Small job: anchor a strap adjuster to the rim of a back pad.

The adjuster is a plastic ladder lock for 25 mm webbing. Its fixed bar is 3 mm in diameter with 26 mm clear between the side rails. The bar should sit 11 mm outside the pad's edge, measured along the middle of the strap. The strap leaves the pad at about 45° over a corner rounded to 18 mm, so at its two sides the edge lies 13 and 19 mm from the bar. The pad's rim is cloth, 3 mm thick, and can be sewn through; up to 40 mm of it is free for the joint, on the wearer's side.

Allow for 100 N when the wearer pulls the harness tight. The joint lies against the back, so it must be flat and soft. It gets wet. Two go on each harness, 1,600 a year.

A loop of webbing is the flattest way to hold a bar, and it lies softly against the back. I use 25 mm webbing, 1.2 mm thick, which fills the adjuster with 0.5 mm to spare on each side.

The strip runs 46 mm from its end to the bar, turns round it, and comes back to lie on itself. With the bar 11 mm outside the pad, both ends lap the rim by 35 mm in the middle, and by 27 mm at the side where the rounded corner falls away most. That gives room for a box stitch 19 mm wide and 22 mm long through both layers, begun 3 mm from the ends.

Two layers share the pull: 100 N over 2 × 25 × 1.2 mm is under 2 MPa, so the stitching will govern rather than the webbing.

The cut length is about 99 mm. Hot cutting melts the ends, so they do not fray under the stitches.

CAD program (FreeCAD, mm):

```python
"""Pad tab. x = 0 is at the sewn ends, the pad's edge is at x = 35 and the bar at x = 46; z = 0 is the face toward the wearer."""

import math
import FreeCAD as App
import Part
from FreeCAD import Vector


def sin(degrees):
    return math.sin(math.radians(degrees))


def cos(degrees):
    return math.cos(math.radians(degrees))


WEB_T, BAR_R = 1.2, 1.5
STRAP_W = 25
PAD_TAB_L = 46


def strap(width, run, thickness=WEB_T):
    """Webbing that runs from its origin along straights and (degrees, radius) bends."""
    p, ahead, up = Vector(0, -width / 2, 0), Vector(1, 0, 0), Vector(0, 0, 1)
    start = Part.LineSegment(p + up * thickness, p).toShape()
    lower, upper = [], []
    for step in run:
        q = p + up * thickness
        if isinstance(step, tuple):
            degrees, radius = step
            hinge = p + up * (thickness + radius if degrees > 0 else -radius)
            half = App.Rotation(Vector(0, -1, 0), degrees / 2)
            turn = App.Rotation(Vector(0, -1, 0), degrees)
            for side, a in ((lower, p), (upper, q)):
                side.append(Part.Arc(a, hinge + half.multVec(a - hinge), hinge + turn.multVec(a - hinge)).toShape())
            p = hinge + turn.multVec(p - hinge)
            ahead, up = turn.multVec(ahead), turn.multVec(up)
        else:
            for side, a in ((lower, p), (upper, q)):
                side.append(Part.LineSegment(a, a + ahead * step).toShape())
            p = p + ahead * step
    end = Part.LineSegment(p, p + up * thickness).toShape()
    profile = Part.Face(Part.Wire(lower + [end] + upper[::-1] + [start]))
    return profile.extrude(Vector(0, width, 0))


def jog(rise, slope=25, radius=3):
    """The run that shifts a strap square to itself, and the length of the flat that it replaces."""
    mean, turn = radius + WEB_T / 2, math.copysign(slope, rise)
    ramp = (abs(rise) - 2 * mean * (1 - cos(slope))) / sin(slope)
    return ((turn, radius), ramp, (-turn, radius)), 2 * mean * sin(slope) + ramp * cos(slope)


def eye(tail, drop=2 * BAR_R - 0.1, slope=25, radius=3):
    """The run round a bar and back, with the tail laid down on the strap as far as tail from the bar."""
    down, span = jog(drop, slope, radius)
    return (180, BAR_R), 2, *down, tail - 2 - span


def pad_tab():
    """Round the ladder lock's bar; both its ends lap the pad's rim by 35 in the middle, and are box-stitched to it."""
    return strap(STRAP_W, (PAD_TAB_L, *eye(PAD_TAB_L)))


result = pad_tab()
Part.show(result)
```
